- Closes one end of a ball carriage, turns its balls through 180° and distributes grease. 200,000 a year.
- Datum: inner face on the steel body; x from the rail's middle, z from the carriage's underside.
- Balls, 3.175 mm, unloaded here: from x ±10.1, z 9.2 and 3.8 to x ±16.52, z 10.22 and 2.78.
- Turn guides: half-round, 2 mm radius, at x ±13.31, centred on z 6.5; grease enters their top ends.
- Body: seats 3.8 mm wide, 1.2 mm deep round M2 threads at x ±18.8, z 6.5; M2 threads at x ±10, z 17.4.
- Brass grease nut, 8 x 7.7 mm, at z 16, flush outside.
- End seal outside, on a 0.5 mm steel plate. M2 x 14 end screws at x ±18.8 clamp plate and cap to the body; M2 x 6 screws at x ±10 have their 4 mm heads inside the cap, under the plate.
- Retaining strips: tabs 3 x 1.2 mm at x ±6, z 11.3; 60° dovetails, 1.7 mm wide at z 0.9, at x ±12 and, right through, ±9.1; lugs above z 2.6.
- Rail: 20 mm head, top at z 9.5; 15.3 mm waist.
- Bottom seals: carried by the strips, right through, with lips that lean on the rail's waist; x ±7.4 to ±8.8, z 0.1 to 1.6.
- Optional M4 side nipples.
- Room: 44 mm wide, below z 22.

Two jobs shape this part: a ball path without steps, and a sealed grease path. It is injection moulded round the nut in PA6-GF30, which shrinks little onto the brass; only about 1.1 mm of wall covers the nut.

- **Turns:** pockets 3.6 mm wide give a ball 0.43 mm of room. Blunt scoops begin 3.3 mm in, behind edges that have already started to steer the ball off the rail.
- **Location:** 3.6 mm bosses sit in the body's seats with 0.1 mm of play a side.
- **Grease:** a channel 1.5 mm wide and 1 mm deep lies behind the nut, so the cap is 8.7 mm long. A groove in each guide seat leads to both turns.
- **Side ports:** 3.3 mm pilots, closed by a 0.8 mm floor that the user pierces.
- **Strips:** their sockets leave 0.1 mm a face.
- **Moulding:** 0.5° draft outside, and thick places cored out to limit sink.

The part in CadQuery (millimetres):

```python
"""End cap. Glass-filled, so that it shrinks little round the port nut; its inner face lies on z = 0.

Here y is the height above the carriage's underside, the brief's z; z runs outward from the body.
"""

from math import cos, radians, sin, tan
import cadquery as cq

RAIL_W = 20
RAIL_H = 15.5
GROUND_GAP = 6
RAIL_TOP = RAIL_H - GROUND_GAP
WAIST_W, SHOULDER_H, RAIL_PLAY = 15.3, 1.8, 0.25
BALL, GROOVE_R, CONTACT = 3.175, 1.63, 45
ROW_X, ROW_MID, ROW_GAP = 10.1, 6.5, 5.4
BORE, TURN_R, SPLAY = 3.6, 3.25, 9
ROOT_R = 0.5
CHANNEL_W = RAIL_W + 2 * RAIL_PLAY
STEP_H = 1.1
SCREW_X = 18.8
SCREW_HOLE = 2.2
CAP_SCREW_X = 10
CAP_SCREW_Z = 17.4
SEAT_D = 3.8
CAP_W, CAP_H, CAP_L, CAP_R, FOOT_R, DRAFT = 42, 21.2, 8.7, 1.6, 1.4, 0.5
PORT_Z, PORT, PORT_PITCH = 16, 6, 0.75  # takes an M6 x 0.75 grease nipple
NUT_D, NUT_L, NUT_GROOVE_D, NUT_GROOVE_W = 8, 7.7, 7.2, 1.5
SIDE_PORT, SIDE_AT = 3.3, 5  # pilot hole for an M4 grease nipple
SIDE_DEPTH, SIDE_SKIN, WELL_L, WELL_DEPTH = 4, 0.8, 4.4, 6  # the user pierces its floor, into a well of the grease duct
WALL, CORE_DEPTH, LEG_CORE_DEPTH, CORE_R = 1.3, 6, 2.4, 0.8
PIN_RISES, PIN_DEPTH = (6, 3.2, -4), 5  # core pins above and below each end screw
DUCT_Z, DUCT_W, DUCT_DEPTH = 14.4, 1.5, CAP_L - NUT_L
SCOOP_AT, BOSS_H = 3.3, 1
FIT, LEAD = 0.1, 0.25  # play a side and lead-in of moulded pieces
GUIDE_R = 2
GUIDE_W = 3.8
OIL_HOLE = 1
OIL_DEPTH = 2.8
GATE_ROOM, GATE_ROOM_W, GATE_ROOM_DEPTH = 0.7, 2, 1.1  # pocket in the cap beside each guide's gate
TENON_L = 2.8
FOOT_TOP = STEP_H - 2 * FIT
KEEP_H = 6.2
WEB_Z = 11.3
WEB_T = 1.2
TAB_X = 6
TAB_W = 3
TAIL_X, TENON_X, DOVETAIL_W, DOVETAIL_ANGLE = 9.1, 12, 1.7, 60  # both slide into the caps with play
LUG_L = 1
LEDGE_Z = 2.5
WIPER_BACK = 8.8
ROOM_Z, ROOM_TOP = 1.3, 2.7  # room for the lips of the bottom seals to bend into
SIDES = (1, -1)
CIRCUITS = [(side, level) for side in SIDES for level in SIDES]
SCREWS = [(side * SCREW_X, ROW_MID) for side in SIDES]
CAP_SCREWS = [(side * CAP_SCREW_X, CAP_SCREW_Z) for side in SIDES]


def off_row(side, level, distance=0, angle=0):
    """Place in the cross-section, at a distance outward from the centre of a loaded row."""
    return (side * (ROW_X + distance * cos(radians(angle))),
            ROW_MID + level * (ROW_GAP / 2 + distance * sin(radians(angle))))


RAIL_GROOVES = [off_row(*circuit, GROOVE_R - BALL / 2, CONTACT) for circuit in CIRCUITS]
RETURNS = [off_row(*circuit, 2 * TURN_R, SPLAY) for circuit in CIRCUITS]
TURNS = [cq.Location((*off_row(side, level, TURN_R, SPLAY), 0), (0, 0, 1), 90 - side * (90 - level * SPLAY))
         for side, level in CIRCUITS]
GUIDE_X, GUIDE_TOP = off_row(1, 1, TURN_R, SPLAY)
GUIDE_SPAN = 2 * (GUIDE_TOP - ROW_MID)
WELL_X = CAP_W / 2 - SIDE_DEPTH - SIDE_SKIN - DUCT_W / 2


def both_sides(half):
    """A symmetric outline from the corners of its right half."""
    return [*half, *[(-x, y) for x, y in reversed(half)]]


def rail_section(grow, length):
    """The rail's head and waist, grown all round."""
    x, waist, low, high = RAIL_W / 2, WAIST_W / 2, ROW_MID - SHOULDER_H / 2, ROW_MID + SHOULDER_H / 2
    corners = [(waist, -GROUND_GAP), (waist, low - (x - waist)), (x, low), (x, high), (x - (RAIL_TOP - high), RAIL_TOP)]
    grooves = cq.Workplane().pushPoints(RAIL_GROOVES).circle(GROOVE_R - grow).extrude(length)
    return (cq.Workplane().polyline(both_sides(corners)).close()
            .offset2D(grow, "intersection").extrude(length).cut(grooves))


def dovetail(length, play=0):
    """A lower retainer's tail or tenon about its own middle, or with play on every face, its socket."""
    x, low, top = DOVETAIL_W / 2 + play / tan(radians(DOVETAIL_ANGLE / 2)), FIT - 2 * play, FOOT_TOP + play
    corners = [(x - (top - low) / tan(radians(DOVETAIL_ANGLE)), low), (x, top)]
    return cq.Workplane().polyline(both_sides(corners)).close().extrude(length)


def rail_room(length):
    """Room for the rail, and beside its waist for the lips of the bottom seals."""
    corners = [(WIPER_BACK, -STEP_H), (WIPER_BACK, ROOM_Z), (WAIST_W / 2, ROOM_TOP)]
    lips = cq.Workplane().polyline(both_sides(corners)).close().extrude(length)
    return rail_section(RAIL_PLAY, length).union(lips)


def cap_opening(length):
    """A cap's opening, with a groove each side for a lower retainer's tail."""
    opening = rail_room(length)
    for side in SIDES:
        opening = opening.union(dovetail(length, FIT).translate((side * TAIL_X, 0, 0)))
    return opening


def turn_pocket():
    """The room of one turn and of the guide in it: a wheel with a round rim."""
    return (cq.Workplane().moveTo(0, -BORE / 2).lineTo(TURN_R, -BORE / 2)
            .threePointArc((TURN_R + BORE / 2, 0), (TURN_R, BORE / 2))
            .lineTo(0, BORE / 2).close().revolve(360, (0, 0, 0), (0, 1, 0)))


outline = (cq.Sketch().rect(CAP_W, CAP_H)
           .vertices(">Y").fillet(CAP_R).reset()
           .vertices("<Y").fillet(FOOT_R).reset())
cap = cq.Workplane(origin=(0, CAP_H / 2, 0)).placeSketch(outline).extrude(CAP_L, taper=DRAFT)

# Rail opening. The edges of a relief steer each ball off the rail; the blunt scoop begins behind it
opening = cap_opening(SCOOP_AT)
relief = cq.Workplane(origin=(0, ROW_MID, 0)).rect(CHANNEL_W, KEEP_H).extrude(SCOOP_AT)
scoop_start = opening.faces(">Z").val().outerWire()
scoop_end = scoop_start.offset2D((CAP_L - SCOOP_AT) * tan(radians(DRAFT)), "intersection")[0]
scoop = cq.Solid.makeLoft([scoop_start, scoop_end.moved(cq.Location((0, 0, CAP_L - SCOOP_AT)))], True)
cap = cap.cut(opening.union(relief)).cut(scoop)

# Turn pockets, guide seats and grease duct
pocket = turn_pocket().val()
for turn in TURNS:
    cap = cap.cut(pocket.moved(turn))
cap = cap.cut(cq.Workplane("XZ", origin=(0, ROW_MID, 0)).rarray(2 * GUIDE_X, 1, 2, 1)
              .circle(GUIDE_R + FIT).extrude(GUIDE_SPAN / 2, both=True))
cap = cap.cut(cq.Workplane(origin=(0, DUCT_Z, 0)).slot2D(2 * WELL_X + DUCT_W, DUCT_W).extrude(DUCT_DEPTH))
cap = cap.cut(cq.Workplane(origin=(0, (GUIDE_TOP + DUCT_Z) / 2, 0)).rarray(2 * GUIDE_X, 1, 2, 1)
              .rect(DUCT_W, DUCT_Z - GUIDE_TOP).extrude(DUCT_DEPTH))

# A groove in each seat shares the grease evenly between its two turns
cap = cap.cut(cq.Workplane(origin=(0, ROW_MID, 0)).rarray(2 * GUIDE_X, 1, 2, 1)
              .rect(OIL_HOLE, GUIDE_SPAN).extrude(OIL_DEPTH))

# A pocket in each seat clears the vestige of the guide's gate
cap = cap.cut(cq.Workplane(origin=(0, ROW_MID, 0)).rarray(2 * GUIDE_X + GUIDE_W / 2 + GATE_ROOM, 1, 2, 1)
              .rect(GUIDE_W / 2 + GATE_ROOM - 2 * ROOT_R, GATE_ROOM_W - 2 * ROOT_R).offset2D(ROOT_R)
              .extrude(GATE_ROOM_DEPTH))

# A well at each end of the duct reaches behind the side port
cap = cap.cut(cq.Workplane(origin=(0, PORT_Z, 0)).rarray(2 * WELL_X, 1, 2, 1)
              .slot2D(WELL_L, DUCT_W, 90).extrude(WELL_DEPTH, taper=DRAFT))

# Sockets for the three retainers
cap = cap.cut(cq.Workplane(origin=(0, WEB_Z, 0)).rarray(2 * TAB_X, 1, 2, 1)
              .rect(TAB_W + 2 * FIT, WEB_T + 2 * FIT).extrude(TENON_L + FIT))
for side in SIDES:
    cap = cap.cut(dovetail(TENON_L + FIT, FIT).translate((side * TENON_X, 0, 0)))

# Ledges for the lugs of the lower retainers
cap = cap.cut(cq.Workplane(origin=(0, LEDGE_Z, 0))
              .box(2 * ROW_X, ROW_MID - LEDGE_Z, LUG_L, centered=(True, False, False)))

# Bridge and legs are cored out under the seal plate
shelf = GUIDE_TOP + BORE / 2 + WALL
for left, right, low, high, depth in (
        (NUT_D / 2 + WALL, WELL_X - DUCT_W / 2 - WALL, shelf, CAP_H - WALL, CORE_DEPTH),
        (CHANNEL_W / 2 + WALL, SCREW_X - SCREW_HOLE / 2 - WALL, WALL, shelf - WALL, LEG_CORE_DEPTH)):
    cap = cap.cut(cq.Workplane(origin=(0, (low + high) / 2, CAP_L)).rarray(left + right, 1, 2, 1)
                  .rect(right - left - 2 * CORE_R, high - low - 2 * CORE_R).offset2D(CORE_R)
                  .extrude(-depth, taper=2 * DRAFT))
cap = cap.cut(cq.Workplane(origin=(0, 0, CAP_L)).pushPoints([(x, y + rise) for x, y in SCREWS for rise in PIN_RISES])
              .circle(CORE_R).extrude(-PIN_DEPTH, taper=DRAFT))

# Its top corners are cored out from the inner face
left, right, low = WELL_X + DUCT_W / 2 + WALL, CAP_W / 2 - WALL, RETURNS[0][1] + BORE / 2 + WALL
high = CAP_H - WALL
cap = cap.cut(cq.Workplane(origin=(0, (low + high) / 2, 0)).rarray(left + right, 1, 2, 1)
              .rect(right - left - 2 * CORE_R, high - low - 2 * CORE_R).offset2D(CORE_R)
              .extrude(SIDE_AT - SIDE_PORT / 2 - WALL, taper=2 * DRAFT))

# Room of the port nut, and holes for the cap screws
nut_groove = (cq.Workplane(origin=(0, PORT_Z, CAP_L - NUT_L / 2))
              .circle(NUT_D / 2).circle(NUT_GROOVE_D / 2).extrude(NUT_GROOVE_W / 2, both=True))
nut = cq.Workplane(origin=(0, PORT_Z, CAP_L)).circle(NUT_D / 2).extrude(-NUT_L).cut(nut_groove)
cap = cap.cut(nut)
cap = cap.cut(cq.Workplane(origin=(0, PORT_Z, 0)).circle((PORT - PORT_PITCH) / 2).extrude(CAP_L))
cap = cap.cut(cq.Workplane().pushPoints(CAP_SCREWS).circle(SCREW_HOLE / 2).extrude(CAP_L))

# A blind port in each side
for side in SIDES:
    cap = cap.cut(cq.Workplane("YZ", origin=(side * CAP_W / 2, PORT_Z, SIDE_AT))
                  .circle(SIDE_PORT / 2).extrude(SIDE_DEPTH, both=True))

# Locating bosses round the screw holes
bosses = cq.Workplane().pushPoints(SCREWS).circle(SEAT_D / 2 - FIT).circle(SCREW_HOLE / 2).extrude(-BOSS_H)
cap = cap.union(bosses).faces("<Z").edges(cq.selectors.RadiusNthSelector(-1)).chamfer(LEAD)
for x, y in SCREWS:
    cap = cap.cut(cq.Solid.makeCone(SCREW_HOLE / 2, SCREW_HOLE / 2 + FIT, CAP_L, cq.Vector(x, y, 0)))

result = cap
```
